A 16 kg refrigerator door turns on two of these, one below and one above. The lower one also anchors the spring that shuts the door.

Heights are from the face of the hinge bracket, towards the door.
- Bracket: 6 mm steel with a 9.2 mm square hole. The pin must not turn in it and must come off with a spanner.
- Door bush: plastic, 12 mm bore, flange 20 mm across. At the lower hinge it reaches from 13.5 to 28.5 mm, and the flange rests on the pin. At the upper hinge it reaches from 15 to 30 mm.
- Beyond the bush there is a 14 mm bore.
- Spring: a 3.5 mm square bar on the pin's axis, its end at 29.5 mm. It twists the pin with up to 4.2 N m.
- Side load at the bush: 1.5 kN, when the door is pushed against its stop.
- Room air, wet cleaning; the door opens many times a day.
- 6,000 a year, one part for both places.

Everything sits on one axis, so the pin is turned from 16 mm bar. Only its square and slot are milled. It is 42CrMo4, hardened and zinc plated, because the spring works in the slot at every opening: 4.2 N m on a bar 3.5 mm wide is a couple of about 1.2 kN.

A 16 mm collar, 13.5 mm long, carries the bush's flange. The journal is 11.9 mm in diameter and 26 mm long. Its last 10 mm are slotted 3.6 mm wide, so the slot begins 1 mm beyond the lower bush. In the upper bush, which sits 1.5 mm further from its bracket, the slot reaches 0.5 mm in. The other 14.5 mm carry the door there, but the slot's edges must be deburred so that they don't scrape the plastic.

Below the collar a 9 mm square, 5.5 mm long, stops the pin turning. It is shorter than the bracket is thick, so the nut on the M8 tail clamps the bracket.

A 6 mm relief ends the thread. It is the weakest section of the clamped end: 1.5 kN at 21 mm, levered over the collar's edge 8 mm out, pulls it with 3.9 kN, or 139 MPa.

The two prongs beside the slot are stressed more. The spring's 1.2 kN, halfway up their 10 mm, bends each at its foot with 6 N m, or about 350 MPa on its round side, and with twice that, 700 MPa, if the bar bears only at the slot's mouth. Quenched and tempered 42CrMo4 of this size yields at about 900 MPa, so they hold.

The model, in CadQuery:

```python
"""Hinge pin. The collar seats on the bracket at z = 0, the square stands in it, and an M8 nut draws it tight."""

import cadquery as cq

IN_H = 1331
WALL = 46
CAB_H = IN_H + 2 * WALL
DOOR_H = 1394
BUSH_FLANGE = 1
COLLAR_D, COLLAR_L = 16, (CAB_H - DOOR_H) / 2 - BUSH_FLANGE
PIN_D, PIN_L, PIN_SLOT, SQUARE, SQUARE_L = 11.9, 26, 10, 9, 5.5
TAIL_D = 8
TAIL_L = 12
RELIEF_D = 6
RELIEF_L = 2
TORSION = 3.5

tail = cq.Workplane("XY").circle(TAIL_D / 2).extrude(-(SQUARE_L + TAIL_L))
collar = cq.Workplane("XY").circle(COLLAR_D / 2).extrude(COLLAR_L)
square = (
    cq.Workplane("XY")
    .rect(SQUARE, SQUARE)
    .extrude(-SQUARE_L)
    .intersect(cq.Workplane("XY").circle(PIN_D / 2).extrude(-SQUARE_L))
)
relief = (
    cq.Workplane("XY", origin=(0, 0, -SQUARE_L - RELIEF_L))
    .circle(COLLAR_D / 2)
    .circle(RELIEF_D / 2)
    .extrude(RELIEF_L)
)
slot = (
    cq.Workplane("XY", origin=(0, 0, COLLAR_L + PIN_L))
    .rect(TORSION + 0.1, COLLAR_D)
    .extrude(-PIN_SLOT)
)

result = (
    cq.Workplane("XY")
    .circle(PIN_D / 2)
    .extrude(COLLAR_L + PIN_L)
    .union(tail)
    .faces("<Z or >Z")
    .edges()
    .chamfer(1)
    .union(collar)
    .union(square)
    .cut(relief)
    .cut(slot)
)
```
